In a diffusion pump, a sideways vapour jet drives gas from the main shell to an upright riser. A duct must join the two. Distances are from the pump's axis.
- Shell: upright tube, 456.8 mm outside, with a port of 119.
- Riser: upright tube, 90 outside, its axis at 598, with a port of 55.
- Both ports lie on one level axis. The jet's 40 mm mouth is on that axis at 218 and blows outward.
- Condensed oil must run back to the shell by itself.
- A copper water tube will be soldered round the outside.
- The duct bears 1 bar from outside, and carries about 10 kg at the riser's axis.
- The inside sees vacuum and hot silicone oil.
- Yearly quantity: 150.

A cone does the whole job. Its inside narrows from 119 at the shell, level with the port's lowest point, to 57 at the riser. The wide end lets gas gather round the jet, and the narrow end suits gas that has been compressed on the way. Since the axis is level, the taper also tilts the bottom by about 5.5° towards the shell, and the oil drains back.

The cone is 2 mm DC01, laser-cut, rolled and welded along one seam. This steel rolls easily and takes solder. Both ends are curved to saddle on the tubes with a 0.1 mm gap, and those curves are cut in the flat, where they cost nothing extra.

Two millimetres is ample. At the wide end, air pressure gives 0.1 × 61.5 / 2 = 3 MPa. The riser's weight adds 98 N × 370 mm / 23,000 mm³ = 1.6 MPa.

The model, in CadQuery:

```python
"""Arm. A cone of sheet, saddled on the shell and on the riser; its edges are square to the wall."""

import cadquery as cq

FORE_X = -598
INLET = dict(d=596.9, bore=457.2, t=25.4, circle=539.8, holes=16, hole=28.7, groove=474.7, width=9.4, depth=4.6)
SHELL_R = INLET["bore"] / 2 - 0.2
ARM_T = 2
ARM_ROOT_R = 61.5
ARM_TIP_R = 30.5
RISER_R = 45
ARM_TAPER = (ARM_ROOT_R - ARM_TIP_R) / (-SHELL_R - FORE_X - RISER_R)
ARM_SADDLES = [(0, SHELL_R + 0.1), (FORE_X, RISER_R + 0.1)]


def arm_radius(x):
    return ARM_ROOT_R + (x + SHELL_R) * ARM_TAPER


room = (
    cq.Workplane("XY")
    .polyline([(0, 0), *[(x, arm_radius(x) - ARM_T) for x in (0, FORE_X)], (FORE_X, 0)])
    .close()
    .revolve(360, (0, 0, 0), (1, 0, 0))
)
for x, radius in ARM_SADDLES:
    room = room.cut(cq.Workplane("XY", origin=(x, 0, 0)).circle(radius).extrude(2 * ARM_ROOT_R, both=True))

arm = room.faces("%CONE").val().thicken(ARM_T)

result = cq.Workplane(obj=arm)
```
